- Joins the rear ends of two deck rails to two posts on a disc launcher, and backs the rubber stops of a sliding pusher.
- Datum: centreline, the posts' front faces, and the rails' undersides.
- Posts: M3 screws from behind, at ±128 mm, 8.5 mm down.
- Rails: 12 mm square, at ±195.5 mm, resting on this part. A vertical M3 screw, 8.5 mm ahead of the posts, also holds a cord pulley on top.
- Two upright sheets that stay the disc magazine rest on this part at ±124 mm, at datum height.
- Rubber stops, 26 mm wide, surround the rails. Their rear faces are 15 mm ahead of the posts and need a backing.
- Load: a stalled pusher presses each stop rearward with 45 N. Its return cords turn back round the pulleys, so a pusher that jams on its way back pulls each pulley forward with 2 × 45 = 90 N.
- Nothing may rise above the datum height.
- Needed: one a year.

The posts offer an upright face and the rails a level one, and they meet at a corner. A 15 × 15 × 1.5 mm angle, heel up and to the rear, fits both. Its level leg carries the rails and ends just at the rubber stops, so its edge backs them without another bracket.

The length is 406 mm, which leaves 7.5 mm beyond each rail's screw. The centres of the stops and pulleys lie 67.5 mm outside the posts' screws. The pulleys load the angle most, when the pusher jams on its way back: the bending is 90 × 67.5 = 6080 N mm. Nothing keeps the angle from bending askew, so at the post's screw hole its section modulus is about 65 mm³, not the 82 mm³ of straight bending. The stress is 94 N/mm², even if the rails only keep the pulleys from tipping and take none of the pull. 6063-T6 yields at about 170 N/mm², so it holds.

It is 6063, sawn square and drilled in a jig: two holes in each leg.

CAD program (build123d, mm):

```python
"""Rear member. Its origin is the brief's datum, but it lies turned: x runs down, y forward and z along its length."""

from collections import namedtuple
from build123d import *

X, Y, Z = Vector(1, 0, 0), Vector(0, 1, 0), Vector(0, 0, 1)
LEFT = -1
RIGHT = 1
SIDES = (LEFT, RIGHT)
Section = namedtuple("Section", "kind w h wall", defaults=(0, 0))
THIN = 0.91
EDGE = 0.4  # the cutter of a hole overruns so far at each end
FIT = 0.05
CLEARANCE = {3: 3.4, 4: 4.5, 6: 6.6}
PITCH = {3: 0.5, 4: 0.7, 5: 0.8, 6: 1, 8: 1.25}
NUT = {3: (5.5, 2.4, 4), 4: (7, 3.2, 5), 5: (8, 2.7, 0), 6: (10, 5.2, 7), 8: (13, 6.8, 9.2)}  # across flats, height, height with nylon ring
SCREW_LENGTHS = {3: (8, 10, 12, 16, 20, 25, 30, 35, 40, 45), 4: (30, 50), 6: (30,)}
RAIL_SPACER = 8
BOARD_SPACER = 10
BEAM = Section("angle", 20, 15, 1.5)
ANGLE = Section("angle", 15, 15, 1.5)  # the stock of this part
GAUGE = 8.5  # hole line from the heel of an angle
TUBE = Section("box", 15, 15, 1)  # cross bars, runners and posts
ARM = Section("box", 20, 20, 1.2)
ARM_Y = (-100, 70, 350)
RUNNER_X = 103
WALL = Section("rect", 25, 2)
WALL_X = RUNNER_X + TUBE.w / 2 + RAIL_SPACER
POST_IN = WALL_X + WALL.h
POST_X = POST_IN + TUBE.w / 2
POST_Y = (ARM_Y[0] - (ARM.w + TUBE.w) / 2, ARM_Y[1] + (ARM.w + TUBE.w) / 2, ARM_Y[2] + (ARM.w + TUBE.w) / 2)
DECK_Z, DECK_HALF = 517, 203
DECK_TOP = DECK_Z + BEAM.w
HORN = Section("channel", 20, 15, 1.5)
DECK_RAIL = Section("box", 12, 12, 1)
DECK_RAIL_X, DECK_RAIL_Z = DECK_HALF - HORN.wall - DECK_RAIL.w / 2, DECK_TOP - HORN.wall - DECK_RAIL.h / 2
DECK_RAIL_TOP, DECK_RAIL_BOTTOM = DECK_RAIL_Z + DECK_RAIL.h / 2, DECK_RAIL_Z - DECK_RAIL.h / 2
ARCH_BOLT_Y = 59
REAR_MEMBER_Y = POST_Y[2] - TUBE.w / 2
IDLER_AXLE = ((8, 1), (6 - FIT, 6.3))
JOCKEY_AT = (-250, 551.5)
STOP_BRACKET = Section("angle", 40, 40, 3)


def place(origin, x, y):
    """A piece's origin and its own x and y, in the product."""
    return Location(Plane(origin, x_dir=x, z_dir=x.cross(y)))


def upright(origin, z, x=None):
    """The place of a round piece by its axis."""
    return Location(Plane(origin, z_dir=z, x_dir=x))


def overall(steps):
    return sum(step[1] for step in steps)


def point(at, *local):
    return (at * Pos(*local)).position


REAR_MEMBER_AT = place((0, REAR_MEMBER_Y, DECK_RAIL_BOTTOM), -Z, -Y)
IDLER_Y = REAR_MEMBER_Y - GAUGE
IDLER_AXLE_AT = [*(Pos(s * DECK_RAIL_X, IDLER_Y, DECK_RAIL_TOP + RAIL_SPACER) for s in SIDES), upright((DECK_HALF - BOARD_SPACER, *JOCKEY_AT), -X)]
*KEEPER_AT, WASHER_AT = (at * Pos(Z=overall(IDLER_AXLE)) for at in IDLER_AXLE_AT)
Bolt = namedtuple("Bolt", "at way grip size length nut button sleeves", defaults=[False, ()])
Sleeve = namedtuple("Sleeve", "at way size long")


def bolt(at, way, grip, size=3, button=False):
    """A screw whose head bears at a point, with a nut beyond the grip."""
    need = round(grip, 1) + NUT[size][2] + PITCH[size]
    return Bolt(Vector(at), way, grip, size, next(n for n in SCREW_LENGTHS[size] if n >= need), True, button)


def sleeved(bolts, tube, under=0, from_tip=False):
    """Adds a crush sleeve: it goes in through one wall of a tube, so far under the head or short of the tip's end of the grip, and bears on the other."""
    long = round(tube.h - tube.wall, 1)
    mouth = lambda b: (b.at + b.way * (b.grip - under), -b.way) if from_tip else (b.at + b.way * under, b.way)
    return [b._replace(sleeves=(*b.sleeves, Sleeve(*mouth(b), b.size, long))) for b in bolts]


REAR_MEMBER_BOLTS = [
    bolt((s * POST_X, POST_Y[2] + TUBE.w / 2 + t, DECK_RAIL_BOTTOM - GAUGE), -Y, t + TUBE.w + ANGLE.wall) for s, t in ((LEFT, STOP_BRACKET.wall), (RIGHT, 0))
]
DECK_RAIL_BOLTS = [bolt((s * DECK_RAIL_X, ARCH_BOLT_Y, DECK_RAIL_TOP), -Z, DECK_RAIL_TOP - DECK_Z) for s in SIDES]
IDLER_STACK = THIN + overall(IDLER_AXLE) + RAIL_SPACER
IDLER_BOLTS = [bolt(point(at, 0, 0, THIN), -Z, IDLER_STACK + DECK_RAIL.h + ANGLE.wall) for at in KEEPER_AT]
REAR_MEMBER_BOLTS = sleeved(REAR_MEMBER_BOLTS[:1], TUBE, STOP_BRACKET.wall) + sleeved(REAR_MEMBER_BOLTS[1:], TUBE)
DECK_RAIL_BOLTS, IDLER_BOLTS = sleeved(DECK_RAIL_BOLTS, DECK_RAIL), sleeved(IDLER_BOLTS, DECK_RAIL, IDLER_STACK)
BASED = (Align.CENTER, Align.CENTER, Align.MIN)


def profile(section):
    """The section of a length of stock: an angle has its heel, a channel its back at the origin."""
    kind, w, h, wall = section
    with BuildSketch(mode=Mode.PRIVATE) as shape:
        if kind in ("round", "tube"):
            Circle(w / 2)
        else:
            align = {"angle": Align.MIN, "channel": (Align.CENTER, Align.MIN)}.get(kind, Align.CENTER)
            Rectangle(w, h, align=align)
        if kind == "tube":
            Circle(w / 2 - wall, mode=Mode.SUBTRACT)
        elif wall:
            with Locations({"angle": (wall, wall), "channel": (0, wall)}.get(kind, (0, 0))):
                Rectangle(w - (wall if kind == "angle" else 2 * wall), h - 2 * wall * (kind == "box"), align=align, mode=Mode.SUBTRACT)
    return shape.sketch


def clear(at, bolts):
    """Clearance holes for the bolts that pass through the piece."""
    for d, grip in sorted({(CLEARANCE[b.size], b.grip) for b in bolts}):
        with Locations([at.inverse() * upright(b.at - b.way * EDGE, b.way) for b in bolts if (CLEARANCE[b.size], b.grip) == (d, grip)]):
            Cylinder(d / 2, grip + 2 * EDGE, align=BASED, mode=Mode.SUBTRACT)


with BuildPart() as member:
    extrude(profile(ANGLE), DECK_HALF, both=True)
    clear(REAR_MEMBER_AT, REAR_MEMBER_BOLTS + IDLER_BOLTS)

result = member.part
```
